- Carries one motor coil, 120 turns of 0.9 mm enamelled wire, and insulates it from the iron tooth that it sits on.
- Datum: shaft axis and the middle of the iron's length. The tooth is 15 mm wide and 80 mm long; its shoe ends at radius 50, and the outer iron ring starts at 69.5.
- It's slid onto the tooth from outside, already wound.
- The next coil begins at a line 15° from the tooth's middle; paper covers need 0.4 mm on this side of it.
- A ring-shaped board, 2 mm thick, lies 51 mm behind the middle. Its 2.6 mm hole at radius 68.75 is to be located by this part.
- 400 V inverter supply; windings up to 155 °C, soaked in resin.
- Needed: 72,000 a year.

Thin walls at 155 °C call for PPS with 40 % glass, injection moulded.

Every tenth of wall costs copper, so the sides are 0.8 to 1.0 mm and the ends 1.2 to 1.4 mm. The window tapers by half a degree and is widest at the shoe end, which goes onto the tooth first. The same taper frees the mould's core.

The flanges follow the 15° line less 0.4 mm, so they are 26 mm wide at the shoe and 35.8 mm at the ring. Between them each coil side has about 17.25 mm by 4.7 to 8.8 mm, or 116 mm². 120 turns at 0.95 mm over the enamel take 108 mm².

The flanges rise 8.5 and 11 mm past the iron, beyond the end turns. The outer one thus ends at 51 mm, where the board rests. A tab of 0.8 × 2.2 mm stands 2.5 mm above it and passes through the board's hole.

The model, in CadQuery:

```python
"""Bobbin."""

from math import radians, tan
import cadquery as cq

SLOTS = 12
STACK = 80
TOOTH_W = 15
SHOE_X = 50
BOBBIN_WALL, BOBBIN_END_WALL, BOBBIN_PLAY, BOBBIN_DRAFT = 0.8, 1.4, (0.05, 0.4), 0.5  # play beside the tooth and at its ends
BOBBIN_BACK, BOBBIN_RISE, BOBBIN_TAB_W = 69.15, (8.5, 11), 2.2  # its flanges rise so far past the stack, at the shoe and at the yoke
COIL_CORE = 17.1
COIL_LANE = 0.4
BOARD_T = 2
POST_R = BOBBIN_BACK - BOBBIN_WALL / 2
SLOT_HALF = 180 / SLOTS
COIL_CORE_END = BOBBIN_PLAY[1] + BOBBIN_END_WALL


def coil_limit(x):
    """Half the width that a wound bobbin may take at x."""
    return x * tan(radians(SLOT_HALF)) - COIL_LANE


def coil_core():
    return cq.Sketch().rect(COIL_CORE, STACK + 2 * COIL_CORE_END).vertices().fillet(1.5).reset()


def bobbin_window():
    """Widest where it is slid onto the tooth."""
    flare = (BOBBIN_BACK - SHOE_X) * tan(radians(BOBBIN_DRAFT))
    opening = (
        cq.Sketch()
        .rect(TOOTH_W + 2 * (BOBBIN_PLAY[0] + flare), STACK + 2 * (BOBBIN_PLAY[1] + flare))
        .vertices()
        .fillet(BOBBIN_PLAY[1] + flare)
        .reset()
    )
    return (
        cq.Workplane("YZ", origin=(SHOE_X, 0, 0))
        .placeSketch(opening)
        .extrude(BOBBIN_BACK - SHOE_X, taper=BOBBIN_DRAFT)
    )


part = cq.Workplane("YZ", origin=(SHOE_X, 0, 0)).placeSketch(coil_core()).extrude(BOBBIN_BACK - SHOE_X)

for face, side, rise in zip((SHOE_X, BOBBIN_BACK), (1, -1), BOBBIN_RISE):  # flanges, drafted from the middle
    half, inner = coil_limit(min(face, face + side * BOBBIN_WALL)), face + side * BOBBIN_WALL
    middle = inner + side * half * tan(radians(BOBBIN_DRAFT))
    flange = (
        cq.Workplane("XY", origin=(0, 0, -(STACK / 2 + rise)))
        .polyline([(face, -half), (inner, -half), (middle, 0), (inner, half), (face, half)])
        .close()
        .extrude(STACK + 2 * rise)
        .edges("|X")
        .fillet(2)
    )
    part = part.union(flange)

tab = cq.Workplane("XY", origin=(POST_R, 0, STACK / 2 + BOBBIN_RISE[1])).box(  # locates the board
    BOBBIN_WALL, BOBBIN_TAB_W, BOARD_T + 0.5, centered=(True, True, False)
)

result = part.union(tab).cut(bobbin_window())
```
